A swinging control panel pivots on this bracket, which stands on a live busbar at up to 575 V. It must insulate the pivot: 9.5 mm in air, 12.7 over surfaces. We need 1,000 a year, and a mirrored one for the other end.

The datum is an M6 tapped hole in the bar's flat top; the bar's edge is 16 mm outward. The M4 pivot runs parallel to the bar, 33.5 outward and 9 up. A 12 mm friction washer bears on the bracket's outer face, 19 mm along the bar from the datum. The pivot screw's 9 mm washer bears on the inner face.

The closed panel's underside is 18 up. It turns 90 degrees about the pivot and must then come to rest flat against the bracket. A push of 70 N at the far edge of the open panel loads the pivot with about 1.5 kN, pulling outward.

The bracket is an insulator with one foot and one upright, so I saw it from a pultruded glass-polyester angle, drill it, mill one corner and spot-face the pivot hole. A mould would not pay at this volume, and the mirrored bracket comes from the same section.

The foot is 28 wide and 4 thick, with a 6.6 hole for the M6 bolt. The upright is 4 thick and 17 high, 1 mm below the closed panel. From the bar's edge to the friction washer the surface path is 13.7 mm.

The angle is 60.5 long and ends 9 mm beyond the pivot. The panel's underside is also 9 from the pivot, so at 90 degrees it lies flat on that end. A square top corner would be 12 mm from the pivot and block the swing; rounded 8, it never reaches past 9.

The 4.2 pivot hole has 6.9 mm of material toward the end: 1,500 / (2 x 6.9 x 4) = 27 MPa in shear. That is about the limit for pultrusion and must be tested.

The pivot screw's washer comes within 0.5 mm of the foot. A pultruded root has a radius, commonly 1.5 mm or more. Even at 1.5 it reaches 1 mm above the washer's lower edge, so the washer would ride on it and sit tilted. A 9.8 mm spot-face round the pivot hole, flush with the upright's inner face, cuts the root away there. It is 0.4 clear of the washer all round and stays 0.1 above the foot, which a 10 mm one would graze.

The model, in OpenSCAD:

```openscad
// Left angle. The pivot lies toward -y for hand = -1; the open panel lies against that end.

$fn = 96;

POLE_PITCH = 108;
SINK_W = 33;
DISC_H = 14;
SIDE_Y = (DISC_H + SINK_W) / 2;  // from a pole's middle to its bar's middle
Z_H = 18;
ANGLE_T = 4;
ANGLE_LEG = 28;
ANGLE_H = 17;
ANGLE_ROUND = 8;
ANGLE_HEEL = 3;
ANGLE_ROOT = 1.5;  // pultruded roots commonly have this radius or more
ANGLE_BACK = 19;  // from the bolt to the upright's back
ANGLE_IN = 18;    // from the bolt to the inner end
PIVOT_Y = -165;
PIVOT_DROP = 9;
SPOT_D = 9.8;     // clears the pivot screw's washer of 9, and the foot
OUTER_Y = POLE_PITCH + SIDE_Y;
ANGLE_OUT = -PIVOT_Y - OUTER_Y;
ANGLE_END = ANGLE_OUT + PIVOT_DROP;  // from the bolt to the outer end
hand = -1;
eps = 0.01;

// Waste outside a rounded corner at the origin, the material toward +x and +y
module corner_waste(r) {
    difference() {
        translate([-eps, -eps]) square(r + eps);
        translate([r, r]) circle(r);
    }
}

module profile() {
    translate([-ANGLE_BACK, 0])
        difference() {
            union() {
                square([ANGLE_LEG, ANGLE_T]);
                square([ANGLE_T, ANGLE_H]);
                translate([ANGLE_T, ANGLE_T]) corner_waste(ANGLE_ROOT);  // the same shape fills the root
            }
            corner_waste(ANGLE_HEEL);
        }
}

// Drawn with the pivot toward +y
module angle() {
    difference() {
        translate([0, ANGLE_END, 0])
            rotate([90, 0, 0])
                linear_extrude(ANGLE_IN + ANGLE_END) profile();

        // clears the swinging panel
        translate([-ANGLE_BACK - eps, ANGLE_END, ANGLE_H])
            rotate([90, 0, 90])
                linear_extrude(ANGLE_T + 2 * eps)
                    rotate(180) corner_waste(ANGLE_ROUND);

        // bolt
        translate([0, 0, -eps])
            cylinder(h = ANGLE_T + 2 * eps, r = 3.3);

        // pivot
        translate([-ANGLE_BACK - eps, ANGLE_OUT, Z_H - PIVOT_DROP])
            rotate([0, 90, 0])
                cylinder(h = ANGLE_T + 2 * eps, r = 2.1);

        // spot-face through the root, flush with the upright's inner face
        translate([ANGLE_T - ANGLE_BACK - eps, ANGLE_OUT, Z_H - PIVOT_DROP])
            rotate([0, 90, 0])
                cylinder(h = ANGLE_ROOT + 2 * eps, r = SPOT_D / 2);
    }
}

mirror([0, hand < 0 ? 1 : 0, 0]) angle();
```
